- Joins a ceramic insulator to a steel wall, vacuum-tight, where an electrical pin enters an ultra-high-vacuum chamber.
- Datum: the vacuum-side face of the 304L wall. The seat in it is 10 mm across and 0.8 deep; a 9.2 hole leads on from its floor toward the air side. In one place of 13 the seat faces the air instead, and the part stands free outside it.
- The alumina insulator is 7.2 across and coaxial. It runs from 4.5 before the datum to 26.5 beyond it, and is metallised for brazing 10.5 to 13.5 beyond the datum.
- The insulator's joint is made and tested first. Joining the unit to the wall afterwards must not crack the ceramic.
- 1 bar from outside; repeated bakes to 200 °C, in which the steel grows more than the ceramic.
- 325 a year.

Steel and alumina grow differently, so the piece between them must match the ceramic and give way to the steel. Kovar expands nearly as alumina does.

A 7.3 bore, 3 mm long, forms the braze band with 0.05 mm of gap all round. Below it the bore opens to 8, so the thin tube stands 0.4 clear of the insulator, and 0.2 clear of the hole outside. The wall is 0.4 everywhere but at the foot. That is ample for 1 bar: 0.1 x 4.4 / 0.4 = 1.1 MPa. The free length of nearly 10 mm bends in the bake and keeps the weld's heat from the braze.

The foot is 9.9 across and 0.8 thick, to fill its seat flush for a laser weld through its whole thickness.

It is turned from bar: the outside while the bar is solid, then the bore with a collet backing the thin wall. Only the braze band is nickel-plated.

CAD program (FreeCAD, mm):

```python
"""Seal sleeve. Brazed to the insulator by a narrow band, and welded in by its foot afterwards; the thin tube between them stands free.
z runs from the foot toward the braze band. The foot's end lies on the brief's datum, at z = -11.5."""

import FreeCAD as App
import Part
from FreeCAD import Vector

CF40_THICK = 12.7
RECESS_FLOOR = 1.2
SLIP = 0.1  # on the diameter of a seat for a machined piece
BRAZE_PLAY = 0.1
INSULATOR_D = 7.2
SEAL_SEAT = 10
SEAL_SEAT_DEEP = 0.8
SEAL_BORE = 8
SEAL_WALL = 0.4
SEAL_TOP = 2
SEAL_BAND = 3
SEAL_TAPER = 1
SEAL_FOOT = RECESS_FLOOR - CF40_THICK


def profile(*corners):
    """Half section of a turned piece, from (diameter, z) corners."""
    points = [Vector(d / 2, 0, z) for d, z in corners]
    return Part.Face(Part.makePolygon(points + points[:1]))


band, bore, foot = SEAL_TOP - SEAL_BAND, INSULATOR_D + BRAZE_PLAY, SEAL_FOOT + SEAL_SEAT_DEEP
inside = [(bore, SEAL_TOP), (bore, band), (SEAL_BORE, band - SEAL_TAPER)]
section = profile(*inside, (SEAL_BORE, SEAL_FOOT), (SEAL_SEAT - SLIP, SEAL_FOOT), (SEAL_SEAT - SLIP, foot), (SEAL_BORE + 2 * SEAL_WALL, foot),
                  *[(d + 2 * SEAL_WALL, z) for d, z in inside[::-1]])

result = section.revolve(Vector(0, 0, 0), Vector(0, 0, 1), 360)
Part.show(result)
```
